In a robot's wrist drive, a small ball bearing holds the input shaft against the thrust of a strain wave reducer, up to 100 N. Something has to keep its outer ring in the housing. All positions are about the shaft's axis.
- Housing face: 74 mm across, with four M3 screw holes on a 67 mm circle at 59°, 149°, 239° and 329°, and a tapped M6 grease outlet at radius 22, 0°.
- Bearing 15 × 28 × 7 mm, flush with that face. Its outer ring begins at 23.8 mm diameter; the inner ring and an 18 mm shaft shoulder turn.
- A 30 mm pulley turns 1.9 mm in front of the face. Its belt leaves towards 194°.
- The grease outlet must stay usable without dismantling.
- Room beyond the face's edge is taken by the reducer's flange screws.
- 4,000 a year.

Only 1.9 mm lies between housing and pulley, so the retainer has to be a plain flat ring. At 1.5 mm it leaves 0.4 mm of air, and it is laser-cut from DC01 sheet and zinc-plated.

The 25 mm bore laps the bearing's outer ring by 1.5 mm all round and stays 3.5 mm clear of the turning shaft shoulder. The outside is 74 mm, the same as the housing, so the ring covers the whole face and stays off the flange screws beyond it.

Four 3.4 mm holes take the housing's own M3 screws, which then hold housing and bearing at once. Their heads stand higher than the belt's near edge, but the belt passes midway between two of them, 45° from each.

An 8 mm hole at radius 22 lies over the grease outlet. It is outside the pulley and on the side away from the belt, so a key reaches the plug with pulley and belt in place.

CAD program (OpenSCAD, mm):

```openscad
// B bearing plate.

$fn = 96;

eps = 0.01;

M3_CLEARANCE = 3.4;
SMALL_HOUSING_HOLES = ring(67, 4, 59);
B_OUTLET = [22, 0];
B_PLATE = 1.5;
B_PLATE_RING = [74, 25, SMALL_HOUSING_HOLES];

function polar(r, angle) = [r * cos(angle), r * sin(angle)];

// A bolt circle.
function ring(circle, count, start) =
    [for (k = [0 : count - 1]) polar(circle / 2, start + 360 * k / count)];

module flat_ring(outside, inside, holes) {
    difference() {
        circle(d = outside);
        circle(d = inside);
        for (p = holes)
            translate(p) circle(d = M3_CLEARANCE);
    }
}

module b_plate_blank() {
    difference() {
        flat_ring(B_PLATE_RING[0], B_PLATE_RING[1], B_PLATE_RING[2]);
        translate(B_OUTLET) circle(r = 4);
    }
}

linear_extrude(height = B_PLATE) b_plate_blank();
```
